If a limit switch fails, the carriage of our linear slide runs on toward the end block. Design the soft stop between them.

Take the end block's face as datum. A round stub, 17.5 mm in diameter and 5 mm long, stands on it, and a 12 mm ball screw turns through its middle. The carriage's end face is flat, 29 mm high and 27 mm wide round a 14 mm hole. At the end of the working stroke it stands 25 mm from the datum, and it must have 2 mm of free way beyond that. Two metal clamps stand out 16.8 mm ahead of the carriage face and must never reach the block.

The drive can push with 2,540 N. The room round the screw is 30 mm across. The slide is greased and reaches 60 °C. We fit 1,200 a year.

Free way and datum set the length: 25 - 2 = 23 mm. A plain ring does the job, so I cut it from polyurethane tube of 95 Shore A, with no mould to pay for.

The bore is 17 mm. It stretches 0.5 mm over the stub and holds there without screw or glue, and it clears the turning screw by 2.5 mm all round. The outside is 27 mm, inside the room with space to bulge.

That gives π/4 x (27² - 17²) = 346 mm² of section, so the full thrust presses with 7.3 MPa. I estimate a squeeze of about 4 mm, still to be tested, warm as well. The clamps have 23 - 16.8 = 6.2 mm before they touch. This stops a drive that pushes slowly, not a heavy load at full speed.

The model, in CadQuery:

```python
"""Buffer. A length of polyurethane tube, 95 Shore A. The rated thrust squeezes it about 4 mm; the strip clamps have 6.2 to the block."""

import cadquery as cq

END_ROOM = 25
OVERRUN = 2  # free way from each end of the stroke to its buffer
BUFFER_D, BUFFER_BORE, BUFFER_L = 27, 17, END_ROOM - OVERRUN

result = (
    cq.Workplane("XY")
    .circle(BUFFER_D / 2)
    .circle(BUFFER_BORE / 2)
    .extrude(BUFFER_L)
)
```
